Design the plate between two PEM electrolyzer cells. Datum: plate centre, x lengthwise.

- Outline 450 x 300 mm, R15 corners.
- 28 rim positions evenly round a 420 x 270 rectangle, 9 x 7 with corners. Those at (0, ±135) are 10.5 mm hydrogen ducts; the rest pass 10 mm sleeves.
- Water ports 21.5 x 101 at (±162, ±54.5).
- Felt in front, carbon paper behind: 248.5 x 210, centred.
- Flat 0.8 mm gaskets in 0.64 mm frames, with an ear round each duct, which in front seals on the flat rim. Titanium strips, 27 x 210, bear on the front at x = ±137.75; water passes beneath.
- Foil covers, 10 x 26.5 x 0.3, R1 corners, weld flush into the back at (0, ±118.25), over the hydrogen's way to each duct.

Clamp load 610 kN; 30 bar either side, proof 45; 1,040 A; 1.5 l/min deionised water at 80 °C. Keep 0.8 mm solid between gases; mass under 1.1 kg. Wrong orientation must show at the edge. 1,000 yearly.

Titanium grade 2 suits hot deionised water on the oxygen side, but its oxide resists the current, so the milled plate is coated with platinum. A 2 mm sheet cut 0.5 mm deep on each face keeps a 1 mm web, 0.9 mm at the hydrogen feeds, at about 0.95 kg.

The pattern is milled, which needs no dies at this volume. Rib gaps are 1 mm to suit a small cutter. Staggered short ribs let water pass a bubble. Pins of 3 mm at 4.5 mm pitch hold up the strips while water spreads between them.

On the back, 2 mm channels lead crosswise to a header. Three feeds run from it to each duct, in the floor of a 0.3 mm deep seat with 0.1 mm play round the cover and ledges for the welds.

Five grooves ring the front's wet area. Behind, three ring each pair of ports and two enclose the ports, hydrogen field and ducts. Holes of 10.5 mm clear the sleeves. Rim, port and hole edges would cut hands and sleeves if left sharp, so they are broken 0.25 mm on both faces before the plate is coated; the model draws them sharp and notes the break. A notch 180 mm off centre marks one long edge.

The model, in build123d:

```python
"""Bipolar plate. The origin is the centre of the back face; the front is up, at z = 2."""

from math import radians, sin
from build123d import *
from build123d import SkipClean

LENGTH, WIDTH, THICK = 450, 300, 2
CORNER_R = 15
BREAK = 0.25  # rim, slot and hole edges are drawn sharp; break them so deep on both faces before coating
DEPTH = 0.5  # of channels and grooves; a web of 1 stays between the gases, 0.9 over the hydrogen feeds
HOLE_D, HOLE_EDGE = 10.5, 15
HOLES_X, HOLES_Y = 9, 7
RING_L, RING_W = LENGTH - 2 * HOLE_EDGE, WIDTH - 2 * HOLE_EDGE
DUCT_Y = RING_W / 2
SEALS, SEAL_W, SEAL_PITCH = 5, 1.5, 3
SEAL_L, SEAL_B, SEAL_R = 378.5, 228.5, 2.25
FIELD_W = 210
SLOT_X, SLOT_W = 162, 21.5
SLOT_R = 1  # a cut corner that carries the pressure is rounded
BRIDGE = 8
SLOT_L = (FIELD_W - BRIDGE) / 2
SLOT_Y = (BRIDGE + SLOT_L) / 2
MOUTH_X = SLOT_X - SLOT_W / 2
GAP = 1
FIELD_L = 248.5
RIB_ROWS, ROW_PITCH = 87, 2.4
LONG_RIBS, RIB_PITCH = 16, 15.2
RIB_W, RIB_L = ROW_PITCH - GAP, RIB_PITCH - GAP
SHORT_L = FIELD_L - LONG_RIBS * RIB_PITCH
PIN_D, PIN_PITCH = 3, 4.5
PIN_ROWS, PINS_A_ROW = 53, 6
PIN_ROW_PITCH = PIN_PITCH * sin(radians(60))
ZONE_L = (PINS_A_ROW - 1) * PIN_PITCH + PIN_D + 2 * GAP  # a gap to the ribs and to the bridge
ZONE_X = (FIELD_L + ZONE_L) / 2
H2_CHANNELS, H2_W, H2_PITCH = 48, 2, 5
H2_L, H2_B, H2_R = (H2_CHANNELS + 1) * H2_PITCH, 205, 2
FEEDS, FEED_W, FEED_PITCH, FEED_H = 3, 1.5, 2.5, 0.3
COVER_W, COVER_L, COVER_T, COVER_R, COVER_PLAY = 10, 26.5, 0.3, 1, 0.1
COVER_Y = (FIELD_W + COVER_L) / 2
SEAT_W, SEAT_L, SEAT_R = COVER_W + 2 * COVER_PLAY, COVER_L + 2 * COVER_PLAY, COVER_R + COVER_PLAY
PORT_SEALS, PORT_LAND = 3, 2.5
PORT_L = SEAL_L / 2 - (MOUTH_X - PORT_LAND - SEAL_W / 2)
PORT_X = (SEAL_L - PORT_L) / 2
EAR_R, EAR_FILLET = 8, 5.25
NOTCH_X, NOTCH_L = 180, 3


def hole_centres():
    xs = [RING_L * (i / (HOLES_X - 1) - 0.5) for i in range(HOLES_X)]
    ys = [RING_W * (j / (HOLES_Y - 1) - 0.5) for j in range(HOLES_Y)]
    half = [(x, ys[0]) for x in xs[:-1]] + [(xs[-1], y) for y in ys[:-1]]
    return half + [(-x, -y) for x, y in half]


def grooves(inside, count=1, width=SEAL_W):
    """Concentric grooves; the first one's centre line is the outline of the face inside."""
    with BuildSketch(mode=Mode.PRIVATE) as loops:
        for i in reversed(range(count)):
            add(offset(inside, i * SEAL_PITCH + width / 2, mode=Mode.PRIVATE))
            add(offset(inside, i * SEAL_PITCH - width / 2, mode=Mode.PRIVATE), mode=Mode.SUBTRACT)
    return loops.sketch


def rounded(length, breadth, radius):
    with BuildSketch(mode=Mode.PRIVATE) as face:
        RectangleRounded(length, breadth, radius)
    return face.sketch


def eared_loop():
    """Inside of the first seal groove that takes in the ducts."""
    step = PORT_SEALS * SEAL_PITCH
    with BuildSketch(mode=Mode.PRIVATE) as loop:
        RectangleRounded(SEAL_L + 2 * step, SEAL_B + 2 * step, SEAL_R + step)
        SlotCenterToCenter(2 * DUCT_Y, 2 * EAR_R, rotation=90)
        fillet(loop.vertices().sort_by_distance((0, 0, 0))[:4], EAR_FILLET)
    return loop.sketch


def rib_line():
    """One line of ribs on its strip of the web; the floor is at z = 0."""
    with BuildPart() as line:
        with BuildSketch():
            Rectangle(FIELD_L + GAP, ROW_PITCH)
        extrude(amount=-DEPTH)
        with BuildSketch():
            with Locations((-(SHORT_L + GAP) / 2, 0)), GridLocations(RIB_PITCH, 0, LONG_RIBS, 1):
                SlotOverall(RIB_L, RIB_W)
            with Locations(((FIELD_L - SHORT_L) / 2, 0)):
                SlotOverall(SHORT_L, RIB_W)
        extrude(amount=DEPTH)
    return line.part


def pin_zone():
    """The pins of one end on their strip of the web, which reaches to the slots; the floor is at z = 0."""
    with BuildPart() as zone:
        with BuildSketch():
            Rectangle(2 * (MOUTH_X - ZONE_X), RIB_ROWS * ROW_PITCH)
        extrude(amount=-DEPTH)
        with BuildSketch():
            for pins, rows in ((PINS_A_ROW, PIN_ROWS // 2 + 1), (PINS_A_ROW - 1, PIN_ROWS // 2)):
                with GridLocations(PIN_PITCH, 2 * PIN_ROW_PITCH, pins, rows):
                    Circle(PIN_D / 2)
        extrude(amount=DEPTH)
    return zone.part


floor, back = Plane.XY.offset(THICK - DEPTH), Plane.XY
lines = [Location((0, (i - RIB_ROWS // 2) * ROW_PITCH), 180 * i) for i in range(RIB_ROWS)]
line, zone = rib_line(), pin_zone()
with BuildPart() as plate:
    # Sheet with tie-rod holes, ducts and manifold slots
    with BuildSketch():
        RectangleRounded(LENGTH, WIDTH, CORNER_R)
        with Locations(hole_centres()):
            Circle(HOLE_D / 2, mode=Mode.SUBTRACT)
        with GridLocations(2 * SLOT_X, 2 * SLOT_Y, 2, 2):
            RectangleRounded(SLOT_W, SLOT_L, SLOT_R, mode=Mode.SUBTRACT)
    extrude(amount=THICK)

    # Seal grooves on the front
    with BuildSketch(floor):
        add(grooves(rounded(SEAL_L, SEAL_B, SEAL_R), SEALS))
    extrude(amount=DEPTH, mode=Mode.SUBTRACT)

    # Seal grooves, hydrogen channels, header and notch on the back
    with BuildSketch(back):
        add(grooves(eared_loop(), SEALS - PORT_SEALS))
        with GridLocations(2 * PORT_X, 0, 2, 1):
            add(grooves(rounded(PORT_L, SEAL_B, SEAL_R), PORT_SEALS))
        add(grooves(rounded(H2_L, H2_B, H2_R), width=H2_W))
        with GridLocations(H2_PITCH, 0, H2_CHANNELS, 1):
            Rectangle(H2_W, H2_B)
        with Locations((NOTCH_X, WIDTH / 2)):
            SlotOverall(2 * NOTCH_L, H2_W, rotation=90)
    extrude(amount=DEPTH, mode=Mode.SUBTRACT)

    # Seats of the covers, and the feeds in their floors
    with BuildSketch(back), GridLocations(0, 2 * COVER_Y, 1, 2):
        RectangleRounded(SEAT_W, SEAT_L, SEAT_R)
    extrude(amount=COVER_T, mode=Mode.SUBTRACT)
    with BuildSketch(back), GridLocations(FEED_PITCH, DUCT_Y + H2_B / 2, FEEDS, 2):
        SlotCenterToCenter(DUCT_Y - H2_B / 2, FEED_W, rotation=90)
    extrude(amount=COVER_T + FEED_H, mode=Mode.SUBTRACT)

    # Water field: a recess from slot to slot, in which pins and ribs stand level with the rim
    with BuildSketch(floor):
        Rectangle(FIELD_L + 2 * ZONE_L, FIELD_W)
    extrude(amount=DEPTH, mode=Mode.SUBTRACT)
    with SkipClean(), Locations(floor):  # the floor stays in strips, one for each line and zone
        add([Pos(end * ZONE_X, 0) * zone for end in (-1, 1)] + [place * line for place in lines])

result = plate.part
```
